Base of a 19 kg dosing head on a moving carriage. Datum: underside; x rearward, y across, z up. Screws are given as x; y.

- Carriage, from below: M5, 101/229; -52/-15/22
- Bulkhead on top, x 64-76: M5, 70; -50/-9.5/50
- Pump plate on top, x 248-259: M4, 253.5; -30/20/70. Pump thrust pushes these two apart: 2,200 N at z 52
- Two rails: M3, 127.5/152.5/177.5/202.5; ±30
- Sump below, x 17-93, y ±84, needing a roof: M4, 23/87; ±78.5. Leaked oil drips at x 105, y -38 to 38
- A 120 °C block above z 8, x under 60
- Belt cover: x over 259, y -24 to 43, from z 4
- Housing walls: M3, 72; -123/-104 and 275; -118/-75
- Electrics: M3, 125/225; -93/-71, 143/207; -114, 150/158; -56, 204/218; -63
- Cable chain: M3, 249/271; -53; leads rise at 242-267; -96
- Earth: M4, 250; -116
- 200 yearly

Nearly everything in the head is located from this plate, so it is milled from one piece of 6061-T6, 10 mm thick, and anodised. Flat plate on a vacuum table gives all the hole patterns one datum.

If the plate alone held the pump's thrust, 2,200 N would act 47 mm above its mid-plane: 103 N m. At the weakest section, across the drain slot, that and the direct pull make about 51 MPa.

A gutter 2 mm deep catches the drips, and a slot in it leads them into the sump. Two of the carriage's M5 threads, at x 101, y -15 and 22, come up through its floor, and oil would creep down them onto the carriage. So their screws go in with a medium-strength anaerobic thread sealant, and with its activator, as it cures slowly between stainless screws and anodised aluminium. Whenever the head comes off its carriage, these two are cleaned of oil and sealed afresh. In front, the plate thins to a 6 mm tongue. It roofs the sump and leaves 2 mm of air under the hot block.

The rear edge is cut away for the belt cover, and a notch open to that edge lets the leads in. The plate is drilled through for the threads. The bulkhead's and pump plate's screws are countersunk from below.

CAD program (CadQuery, mm):

```python
"""Head plate."""

import cadquery as cq

CLEAR = {3: 3.4, 4: 4.5, 5: 5.5, 6: 6.6, 8: 9.0}  # ISO 273, medium


def grid(us, vs):
    return [(u, v) for u in us for v in vs]


def both(half, middle=0):
    return (middle - half, middle + half)


def row(count, pitch, middle=0):
    return [middle + (k - (count - 1) / 2) * pitch for k in range(count)]


def around(centres, pattern):
    return [(a + u, b + v) for a, b in centres for u, v in pattern]


def moved(place, pattern):
    """A hole pattern of a part at that place, as seen along Z."""
    return [(place * cq.Location((u, v, 0))).toTuple()[0][:2] for u, v in pattern]


SIDE = 200
TERMINAL_BOLTS = grid(both(32), (0,))
COLUMN_X = 515
HEAD_AXIS = cq.Location((COLUMN_X, SIDE, 505), (0, 0, 1), -90)
SENSOR_BOLTS = grid((-22, -14), (0,))
CARRIAGE_X = 111
CARRIAGE_TOP = 70
CARRIAGE = HEAD_AXIS * cq.Location((CARRIAGE_X, 0, 0))
CHEEK_BOLTS = grid(row(3, 37), both(64))
HEAD_CHAIN = dict(width=34, upper=130)
HEAD_CHAIN_AT = cq.Location((610, 173, 513), (0, 0, 1), 90)
HEAD = cq.Location((350, 104, 505 + CARRIAGE_TOP))
HEAD_Y = 84
PLATE_T = 10
PLATE_X = (60, 279)
HOUSING_Y = -128
HEAD_BOLTS = moved(HEAD.inverse * CARRIAGE, CHEEK_BOLTS)
HEAD_SENSOR_Y = -63
HEAD_SENSOR_BOLTS = grid((204, 218), (HEAD_SENSOR_Y,))
PUMP_PLATE_X = (248, 259)
BULKHEAD_BOLTS = grid((70,), (-50, -9.5, 50))
SMALL_RAIL_Y = 30
SMALL_RAIL_X = 165
SMALL_RAIL_BOLTS = grid(row(4, 25), (0,))
PUMP_FLAG = (140, -56)
PUMP_SENSOR = cq.Location((PUMP_FLAG[0] - 4, PUMP_FLAG[1], PLATE_T), (0, 0, 1), 180)
HEATER_TERMINALS, HEAD_EARTH = (175, -114), (250, -116)
HEAD_BOARD_AT = (175, -82)
HEAD_BOARD_HOLES = grid(both(50), both(11))
GUTTER, DRAIN = ((78, 112), both(47)), ((80, 88), both(30))
BELT_COVER_Y = (-24, 43)
PUMP_PLATE_BOLTS = grid((253.5,), (-30, 20, 70))
END_BOLTS_HEAD = grid((275,), (-118, -75))
FRONT_BOLTS = grid((72,), (-123, -104))
WIRE_NOTCH = (-104, -86)
SUMP_X = (17, 93)
TONGUE_T = 6
SUMP_BOLTS = grid((23, 87), both(78.5))


def block(x, y, z, r=0):
    """A block between three pairs of levels; r rounds the upright edges."""
    body = cq.Workplane("XY").box(x[1] - x[0], y[1] - y[0], z[1] - z[0], centered=False)
    if r:
        body = body.edges("|Z").fillet(r)
    return body.translate((x[0], y[0], z[0]))


def from_below(pattern):
    """A hole pattern in the coordinates of the underside, where y is reversed."""
    return [(x, -y) for x, y in pattern]


def chain_bolts(chain, end):
    return grid((8 - chain[end],), both(chain["width"] / 2 - 6))


(front, rear), through = PLATE_X, (0, PLATE_T)
top = cq.Workplane("XY", origin=(0, 0, PLATE_T))
underside = cq.Workplane(cq.Plane(origin=(0, 0, 0), xDir=(1, 0, 0), normal=(0, 0, -1)))

plate = (
    block((SUMP_X[0], rear), (HOUSING_Y, HEAD_Y), through)
    .cut(block((0, front), (HOUSING_Y - 10, -HEAD_Y), through, 4.5))
    .cut(block((0, front + 1), both(HEAD_Y + 50), (TONGUE_T, PLATE_T)))  # the tongue closes the sump, clear of the hot block
    .cut(block((PUMP_PLATE_X[1], rear + 10), (BELT_COVER_Y[0] - 3.5, HEAD_Y + 10), through, 3.5))
    .cut(block((rear - 44, rear + 10), WIRE_NOTCH, through, 6))
    .cut(block(*GUTTER, (PLATE_T - 2, PLATE_T), 6))
    .cut(block(*DRAIN, through, 3.5))
)

# 90 degree countersinks, ISO 10642
plate = (
    plate.copyWorkplane(underside)
    .pushPoints(from_below(BULKHEAD_BOLTS))
    .cskHole(CLEAR[5], 2.24 * 5, 90)
    .pushPoints(from_below(PUMP_PLATE_BOLTS))
    .cskHole(CLEAR[4], 2.24 * 4, 90)
)

plate = (
    plate.copyWorkplane(top)
    .pushPoints(HEAD_BOLTS)
    .hole(5)  # two open into the gutter, and their screws go in with thread sealant
    .pushPoints(END_BOLTS_HEAD + FRONT_BOLTS)
    .hole(CLEAR[3])
    .pushPoints([*SUMP_BOLTS, HEAD_EARTH])
    .hole(4)
    .pushPoints(
        around(grid((SMALL_RAIL_X,), both(SMALL_RAIL_Y)), SMALL_RAIL_BOLTS)
        + moved(PUMP_SENSOR, SENSOR_BOLTS)
        + HEAD_SENSOR_BOLTS
        + around([HEAD_BOARD_AT], HEAD_BOARD_HOLES)
        + around([HEATER_TERMINALS], TERMINAL_BOLTS)
        + moved(HEAD.inverse * HEAD_CHAIN_AT, chain_bolts(HEAD_CHAIN, "upper"))
    )
    .hole(3)
)

result = plate
```
